- 20,000 a year, for a small air compressor.
- Job: hold the motor's stator, keep two end housings in line and let cooling air out.
- Datum: middle of the motor, y along the shaft; angles count from the top, clockwise seen from the −y end.
- Stator: 112.09 mm outside, 50 mm long, centred; it must not turn under 4 N m pulses.
- Housings: 112.08 mm spigots, 3 mm long, with shoulders 116 mm across at y ±38. Tie bolts squeeze the shell between them with about 16 kN.
- Air arrives at both ends of the stator and must leave between stator and spigots.
- Wiring cover: M4 screws at 0°, y ±30.
- Earth terminal: M4 screw at 30°, y 30, on bare metal.
- Leads: a grommet for an 8 mm hole at 30°, y −30.
- Indoor air, up to 40 °C.

The shell is a plain tube with accurate ends and bore, so I roll it from 2.5 mm DC01 sheet with the holes already punched, weld the seam, tap it and bore it to size, which leaves a 2 mm wall. The 112 mm bore grips the stator by 0.09 mm and the spigots by 0.08 mm. A 0.5 mm chamfer at each end leads them in.

The length is 76 mm, shoulder to shoulder. Two rows of seventeen 5 mm holes let the air out at y ±30, clear of both stator and spigots. Even across the row with the grommet hole about 520 mm² of steel remains, so 16 kN gives about 31 MPa.

The M4 threads have only the 2 mm wall, under three turns, which suits light cover and earth screws. Black paint protects the outside; the bore, ends, threads and earth seat stay bare.

CAD program (OpenSCAD, mm):

```openscad
// Shell. The shaft's axis is z here: the brief's y points to -z, and its top to +y.

$fn = 96;

CYLINDER_Y = 80; // middle of the motor to each cylinder
STEP_Y = 42;
SHELL_R = 58;
SHELL_BORE_R = 56;
SHELL_L = 2 * (CYLINDER_Y - STEP_Y);
STACK = 50;
HOLE_ROW_Y = STACK / 2 + 5;
VENT_D = 5;
VENT_ANGLES = [60:15:300];
GROMMET_D = 8;
LEAD_ANGLE = 30;
SHELL_SCREWS = [[0, -HOLE_ROW_Y], [0, HOLE_ROW_Y], [LEAD_ANGLE, HOLE_ROW_Y]]; // tapped M4 for the cover and the earth
SHELL_HOLES = [
    [LEAD_ANGLE, -HOLE_ROW_Y, GROMMET_D],
    for (angle = VENT_ANGLES, y = [-HOLE_ROW_Y, HOLE_ROW_Y]) [angle, y, VENT_D]
];
SHELL_LEAD = 0.5;

holes = concat(SHELL_HOLES, [for (screw = SHELL_SCREWS) [screw[0], screw[1], 4]]);

module tube() {
    rotate_extrude($fn = 192)
        polygon([
            [SHELL_BORE_R + SHELL_LEAD, -SHELL_L / 2],
            [SHELL_R, -SHELL_L / 2],
            [SHELL_R, SHELL_L / 2],
            [SHELL_BORE_R + SHELL_LEAD, SHELL_L / 2],
            [SHELL_BORE_R, SHELL_L / 2 - SHELL_LEAD],
            [SHELL_BORE_R, -SHELL_L / 2 + SHELL_LEAD]
        ]);
}

module drill(angle, y, d) {
    rotate([0, 0, -angle])
        translate([0, SHELL_R - 4, -y])
            rotate([-90, 0, 0])
                cylinder(d = d, h = 8);
}

module shell() {
    difference() {
        tube();
        for (hole = holes)
            drill(hole[0], hole[1], hole[2]);
    }
}

shell();
```
